Carries the upright drive of a gantry carriage and lets its pinion be set against a rack. Datum: the pinion's axis, y away from the rack.

- Below lies the carriage's saddle, with a 116 mm square window round the axis and M10 threads at x ±80, y ±42.
- The reducer stands on top: flange 104 mm square, 90 mm pilot, four M8 on a 120 mm circle. Its screws are 25 mm long, come from below, and its threads are 14 mm deep.
- The drive must shift at least 3 mm each way along y.
- An M8 setting screw pushes on the rear edge, 9 mm above the saddle. Its block starts at y 74.
- Worst forces: 6.6 kN along the rack, 2.5 kN away from it.
- 40 a year.

Everything is done by one flat plate of S355, 196 × 130 × 14 mm. It is laser cut and then ground on both faces, which keeps the pinion's axis square to the saddle. The 90 mm pilot hole is bored.

The thickness suits both screws. The M8 setting screw covers heights of 5 to 13 mm, so it meets the edge with its whole end. The reducer's 25 mm screws keep 11 mm of thread.

Four slots, 11 × 19 mm, run along y and give 4 mm each way. The reducer's screw heads still clear the window's edge at either end. The setting screw takes the 2.5 kN that pushes the pinion off the rack, and four M10 screws clamp the plate. With its rear edge at y 65, it stops 9 mm short of the screw's block.

CAD program (FreeCAD, mm):

```python
"""X drive mount. Slides on its slots to set the mesh."""

import math
import FreeCAD as App
import Part
from FreeCAD import Vector

OUTPUT_PILOT = 90
OUTPUT_CIRCLE = 120
X_MOUNT_L = 196
X_MOUNT_W = 130
X_MOUNT_T = 14
X_MOUNT_SLOTS = (80, 42)
SLOT_L = 19
CLEAR = {3: 3.4, 4: 4.5, 5: 5.5, 6: 6.6, 8: 9, 10: 11, 12: 13.5, 16: 17.5, 20: 22}
LEAD_IN = 1
CORNER_R = 5
UP = Vector(0, 0, 1)


def pair(half, centre=0):
    return (centre - half, centre + half)


def grid(xs, ys, zs):
    xs, ys, zs = (v if isinstance(v, (tuple, list)) else (v,) for v in (xs, ys, zs))
    return [Vector(x, y, z) for x in xs for y in ys for z in zs]


def square(circle, z=0):
    """Four places on the diagonals of a bolt circle."""
    return grid(pair(circle / math.sqrt(8)), pair(circle / math.sqrt(8)), z)


def holes(shape, spots, way, d, depth):
    return shape.cut([Part.makeCylinder(d / 2, depth, spot, way * -1) for spot in spots])


def slot(spot, length, width, depth):
    r = width / 2
    h = length / 2 - r
    wire = Part.Wire([
        Part.LineSegment(Vector(r, -h, 0), Vector(r, h, 0)).toShape(),
        Part.Arc(Vector(r, h, 0), Vector(0, h + r, 0), Vector(-r, h, 0)).toShape(),
        Part.LineSegment(Vector(-r, h, 0), Vector(-r, -h, 0)).toShape(),
        Part.Arc(Vector(-r, -h, 0), Vector(0, -h - r, 0), Vector(r, -h, 0)).toShape(),
    ])
    return Part.Face(wire).extrude(Vector(0, 0, depth)).translated(spot)


mount = Part.makeBox(X_MOUNT_L, X_MOUNT_W, X_MOUNT_T, Vector(-X_MOUNT_L / 2, -X_MOUNT_W / 2, 0))
mount = mount.makeFillet(CORNER_R, [e for e in mount.Edges if e.BoundBox.ZLength > X_MOUNT_T / 2])
mount = mount.cut([
    slot(spot, SLOT_L, CLEAR[10], X_MOUNT_T)
    for spot in grid(pair(X_MOUNT_SLOTS[0]), pair(X_MOUNT_SLOTS[1]), 0)
])
mount = holes(mount, grid(0, 0, X_MOUNT_T), UP, OUTPUT_PILOT, X_MOUNT_T)
pilot_rim = [
    e for e in mount.Edges
    if isinstance(e.Curve, Part.Circle)
    and abs(e.Curve.Radius - OUTPUT_PILOT / 2) < 0.01
    and abs(e.Curve.Center.z - X_MOUNT_T) < 0.01
]
mount = mount.makeChamfer(LEAD_IN, pilot_rim)
mount = holes(mount, square(OUTPUT_CIRCLE, X_MOUNT_T), UP, CLEAR[8], X_MOUNT_T)

result = mount
Part.show(result)
```
